A portable charcoal grill is covered by this lid and carried by the handle on it. Heights run from the top of the bowl's rim.
- Bowl: rolled rim, 356 mm outside, crest at radius 176; it grows 0.9 mm when hot. The lid must centre itself.
- Three latch hooks: 2.2 mm wire lying 19 mm wide across the lid at radius 175.5, 150 N each.
- Handle: M4 screws at radius 65, height 62, at 0 and 180°, leaning 16° towards the axis, with 20 mm washers on both faces. It pulls 120 N. Its underside is at 92 in the middle, and fingers need 30 mm there.
- Damper: 66 mm disc at 0°, radius 129, height 53.5, tilted 28° outward, on a 3 mm rivet. Its three 14 mm holes lie on a 19 mm radius.
- Name plate at 270°, radius 119: two 3 mm rivets, 58 mm apart.
- Heat, rain; 100,000 a year.

The lid is drawn from 0.5 mm DC04EK enamelling steel, pierced, curled and enamelled, which suits heat, rain and the volume.

The handle decides the crown. A dome that went on rising inward from 66 mm would leave under 26 mm for the fingers. So the crown is dished: it falls at 16° to a flat at 56 mm, which leaves 36. The same slope sets the handle screws square to the sheet. But the dish has no drain: rain stands in it up to 10 mm deep, about 0.12 litres, and from 5 mm it reaches the handle's screw holes. The enamel bears that, but the user must tip the water out before lighting the grill, and the instructions must say so.

At the edge a flat step lies on the bowl's rim and takes the hooks. Outside it a skirt, 365 mm across, ends in an inward curl of 2.4 mm. The curl stiffens the edge and passes the rim with 2.1 mm a side, enough for enamel and a hot bowl.

The damper needs a plane, which a dome cannot give. A flat seat, 34 mm in radius inside a low raised ring, is therefore pressed into the side. Holes are 5.5 mm for the handle and 3.7 mm for the rivets, with room for the coat.

The part in build123d (millimetres):

```python
"""Lid."""

from functools import cache
from math import radians, tan
from build123d import *

M3_CLEAR = 3.7
M4_CLEAR = 5.5
LID_T = 0.5
CROWN_R, CROWN_Z, CROWN_FLAT_R, CROWN_SLOPE, SKIRT_R, SKIRT_H = 79, 66, 45, 16, 182.5, 6.5
LID_RIM = (SKIRT_R, -SKIRT_H, 1.2, 270, LID_T)  # it passes the bowl's rim with 2 mm all round


def crown_z(r):
    return CROWN_Z - (CROWN_R - r) * tan(radians(CROWN_SLOPE))


LID_ROWS = [(0, crown_z(CROWN_FLAT_R), 0), (CROWN_FLAT_R, crown_z(CROWN_FLAT_R), 10), (CROWN_R, CROWN_Z, 4), (108, 61.5, 200),
            (167, 36, 56), (171, LID_T, 3), (SKIRT_R, LID_T, 2.5), (SKIRT_R, -SKIRT_H, 0)]
VENT_R, VENT_Z, VENT_TILT, SEAT_BLEND = 129, 53.5, 28, 3
SEAT_ROWS = [(0, 0, 0), (34, 0, 2), (37, 1.2, 2), (47, -12, 0)]  # a flat seat within a raised ring
VENT_HOLE_D = 14
VENT_HOLE_R = 19
VENT_HOLES = 3
HANDLE_SCREW_R = 65
PLATE_R = 119
RIVET_PITCH = 58
VENT = Pos(VENT_R, 0, VENT_Z) * Rot(0, VENT_TILT, 0)
VENT_HOLE_PLACES = PolarLocations(VENT_HOLE_R, VENT_HOLES, 180).locations
HANDLE_SEATS = [Rot(0, 0, a) * Pos(HANDLE_SCREW_R, 0, crown_z(HANDLE_SCREW_R)) * Rot(0, -CROWN_SLOPE, 0) for a in (0, 180)]


def profile(rows):
    return FilletPolyline([row[:2] for row in rows], radius=[row[2] for row in rows[1:-1]])


def curl(r, z, radius, degrees, thickness):
    with BuildPart() as rim:
        with BuildSketch(Plane.XZ):
            with BuildLine():
                CenterArc((r - radius, z), radius, 0, -degrees)
                offset(amount=thickness, side=Side.RIGHT)
            make_face()
        revolve(axis=Axis.Z)
    return rim.part


def turned(rows):
    """The solid under the rows."""
    with BuildPart() as body:
        with BuildSketch(Plane.YZ):
            with BuildLine():
                line = profile(rows)
                Polyline(line @ 1, (0, rows[-1][1]), line @ 0)
            make_face()
        revolve(axis=Axis.Z)
    return body.part


@cache
def dome():
    """The lid's outside as a solid, without the vent seat."""
    return turned(LID_ROWS)


def on_dome(x, y):
    point, normal = dome().find_intersection_points(Axis((x, y, 2 * CROWN_Z), (0, 0, -1)))[0]
    return Plane(point, x_dir=Vector(0, 1, 0).cross(normal), z_dir=normal).location


RIVET_SEATS = [on_dome(x, -PLATE_R + 0.5) for x in (-RIVET_PITCH / 2, RIVET_PITCH / 2)]
LID_HOLES = [(VENT_HOLE_D, [VENT * p for p in VENT_HOLE_PLACES]), (M4_CLEAR, HANDLE_SEATS), (M3_CLEAR, [VENT, *RIVET_SEATS])]


@cache
def lid_shell():
    """The dome with its vent seat."""
    seat = VENT * Rot(0, 0, 270) * turned(SEAT_ROWS)
    with BuildPart() as shell:
        add([dome(), seat])
        fillet(shell.edges().filter_by(GeomType.BSPLINE), SEAT_BLEND)
        offset(amount=-LID_T, openings=shell.faces().sort_by(Axis.Z)[0])
    return shell.part


def pierced_lid():
    with BuildPart() as lid:
        add(lid_shell())
        for d, places in LID_HOLES:
            with Locations(*places):
                Cylinder(d / 2, 4, mode=Mode.SUBTRACT)
    return lid.part


pressing = pierced_lid()
rim = LID_RIM

with BuildPart() as piece:
    add(pressing)
    add(curl(*rim))

result = piece.part
```
